The bed of a large 3D printer rests on a welded aluminium frame, and this is the frame's left or right member; one design should serve both sides. Taking its middle as zero and the rear as positive, it fits between end members whose faces are at -620 and 620 mm, and two cross members meet its inner side at -215 and 215 mm. All of these are 50 mm wide and 100 mm high. Lift arms bolt to its outer side with M8 at -540, -485, 535 and 590 mm, each 25 mm above and below mid-height, and each arm brings up to 1.5 kN from a lift, at -841 or 891 mm. Cable anchors need 6.2 mm holes in the underside at -560, -30 and 500 mm, and on the left member's inner side at -140 and 110 mm, 35 mm below mid-height. Eighty a year.

It must weld flush to its neighbours and be light, so I take 6063 rectangular tube, 50 x 100 x 3 mm, sawn to 1240 mm.

If a whole lift's force passed to the nearer cross member, the moment would be at most 1.5 kN x 676 mm = 1014 N m. On 22.4 cm³ that is 45 MPa, low enough even for metal softened by the weld.

The M8 bolts clamp only the outer wall, through 9 mm holes. Bolts through both walls would squeeze the tube. Opposite each one the inner wall has a 22 mm hole, so a nut and its socket wrench can get in.

The bolt pattern is even about mid-height, and the three underside anchor holes are repeated on top. Turned over, the same tube therefore fits the other side. The two anchor holes in the inner wall are simply unused on the right.

CAD program (build123d, mm):

```python
"""Bed side tube. The origin is its middle, x runs toward the rear and y inward. Drawn as the right member, z upward; the left one is turned over, z downward."""

from build123d import *

Y = Vector(0, 1, 0)
Z = Vector(0, 0, 1)
SIDES = (-1, 1)  # front and rear ends, or the two narrow walls
CLEAR = {3: 3.4, 4: 4.5, 5: 5.5, 6: 6.6, 8: 9}
ANCHOR_DRILL = 6.2
SIZE = 2000
HALF = SIZE / 2
PROFILE_W = 150
PROFILE_H = 100
INNER, OPENING = HALF - PROFILE_H, HALF - PROFILE_W
BLOCK_H = 30
BED_Z = 620
BED_T = 8
BAR = 20
TUBE_H = 100
TUBE_W = 50
TUBE_WALL = 3
FRAME_W = 1340
TUBE_Z, SIDE_TUBE_L = BED_Z - BED_T - BAR - TUBE_H / 2, FRAME_W - 2 * TUBE_W
SIDE_TIES = (500, -30, -560)
LINK_TIES = (110, -140)
LINK_DROP = 35
LIFT_Z = BED_Z - 84
LIFT_SEAT = {-1: -OPENING, 1: INNER}  # where the lifts' rails are seated, front and rear, along the tube's x
LIFT_PLATE_T = 15
LIFT_FACE = BLOCK_H + LIFT_PLATE_T
ARM_BOLT_X, ARM_BOLT_Z = (265, 320), (-19, 31)
ARM_BOLTS = [(along, up) for along in ARM_BOLT_X for up in ARM_BOLT_Z]
ARM_NUT_HOLE = 22  # for the socket wrench
SIDE_TUBE_BOLTS = [(LIFT_SEAT[s] - s * (LIFT_FACE + along), 0, LIFT_Z + up - TUBE_Z) for s in SIDES for along, up in ARM_BOLTS]
LOW = (Align.CENTER, Align.CENTER, Align.MIN)
CUT = Mode.SUBTRACT


def at(point, way=Z, x=None):
    """The place at a point whose z points along way."""
    return Plane(origin=point, x_dir=x, z_dir=way).location


def boss(points, way, d, length, mode=Mode.ADD):
    with Locations(*[at(p, way) for p in points]):
        Cylinder(d / 2, length, align=LOW, mode=mode)


def drill(points, way, d, depth):
    boss(points, way, d, depth, CUT)


LINK_ANCHORS = [(x, TUBE_W / 2, LINK_DROP) for x in LINK_TIES]
SIDE_TUBE_ANCHORS = {s: [(x, 0, s * TUBE_H / 2) for x in SIDE_TIES] for s in SIDES}  # in both narrow walls, so that one tube serves both hands


def bed_tube(length):
    Box(length, TUBE_W, TUBE_H)
    Box(length, TUBE_W - 2 * TUBE_WALL, TUBE_H - 2 * TUBE_WALL, mode=CUT)


with BuildPart() as tube:
    bed_tube(SIDE_TUBE_L)
    drill(SIDE_TUBE_BOLTS, -Y, CLEAR[8], TUBE_W)
    drill(SIDE_TUBE_BOLTS, Y, ARM_NUT_HOLE, TUBE_W)
    drill(LINK_ANCHORS, -Y, ANCHOR_DRILL, TUBE_WALL)
    for s, mouths in SIDE_TUBE_ANCHORS.items():
        drill(mouths, Z * -s, ANCHOR_DRILL, TUBE_WALL)

result = tube.part
```
